A drone's spray boom folds upward for transport. This piece ends the boom tube and turns in a fork on the landing gear.

The datum is the pivot axis, with x along the open boom:
- The pivot is an M5 bolt. The fork is 29 mm wide and also holds a nylon washer on each side, 25 mm across and 1.5 thick, whose friction keeps the boom where it is put.
- Open, the boom rests on a flat 13 mm below the axis that reaches to x = 34. Raised by 90°, it rests on an upright wall 13 mm behind the axis, 30 mm high.
- The boom tube is 19.05 mm outside. Its axis crosses the pivot and its end is at x = 16.
- A nozzle's hose port begins at x = 155.
- Someone may lean on the boom: 50 N at x = 943.
- Wet with crop chemicals; 200 a year.

Leaning on the boom sends 47 N m into this piece, and it leaves through the stop: 50 × 943 / 34 = 1,390 N. So the inner end is a square block, 26 mm wide and 26 high, with flats above and below. The lower one meets the open stop and the upper one the raised stop. Round the pivot the end is rounded so that it can turn. The width plus two washers fills the 29 mm fork.

The tube goes 54 mm deep, from x = 16 to 70, into a 19.35 mm bore with room for glue. Spread over that length, the load presses on the nylon with about 5 MPa at the ends. A short socket would fare much worse, since pressure rises with the square of the shortening. Between the tube's end and the 5.2 mm bolt hole 13 mm of solid nylon remain.

PA12 printed in powder stands the wet, and its few hundred pieces need no mould.

CAD program (FreeCAD, mm):

```python
"""Boom root."""

import FreeCAD as App
import Part
from FreeCAD import Vector

SLIP = 0.3  # printed sockets over tubes
TUBE_D = 19.05
FITTING_D = 26
BOOM_START = 16
BOOM_ROOT_L = 70
BOOM_NECK = 34
TO_X = App.Rotation(Vector(0, 1, 0), 90)
X = Vector(1, 0, 0)
Y = Vector(0, 1, 0)


def lead_in(d):
    """The cone at a socket's mouth, z pointing out of it."""
    return Part.makeCone(d / 2, d / 2 + 0.6, 0.6, Vector(0, 0, -0.6))


bore, half = TUBE_D + SLIP, FITTING_D / 2

outline = Part.makePolygon([
    Vector(0, -half, 0.5 - half),
    Vector(12, -half, -half),
    Vector(BOOM_NECK, -half, -half),
    Vector(BOOM_NECK, -half, half),
    Vector(12, -half, half),
    Vector(0, -half, half - 0.5),
])
nose = Part.Arc(
    Vector(0, -half, half - 0.5),
    Vector(0.5 - half, -half, 0),
    Vector(0, -half, 0.5 - half),
).toShape()
piece = Part.Face(Part.Wire(outline.Edges + [nose])).extrude(Y * FITTING_D)

piece = piece.fuse(
    Part.makeCone(half - 0.3, half - 1, BOOM_ROOT_L - BOOM_NECK, Vector(BOOM_NECK, 0, 0), X)
).removeSplitter()

piece = piece.cut(Part.makeCylinder(bore / 2, BOOM_ROOT_L - BOOM_START, Vector(BOOM_START, 0, 0), X))
mouth = App.Placement(Vector(BOOM_ROOT_L, 0, 0), TO_X)
piece = piece.cut(lead_in(bore).transformed(mouth.toMatrix()))

piece = piece.cut(Part.makeCylinder(5.2 / 2, FITTING_D + 2, Vector(0, -half - 1, 0), Y))

result = piece
Part.show(result)
```
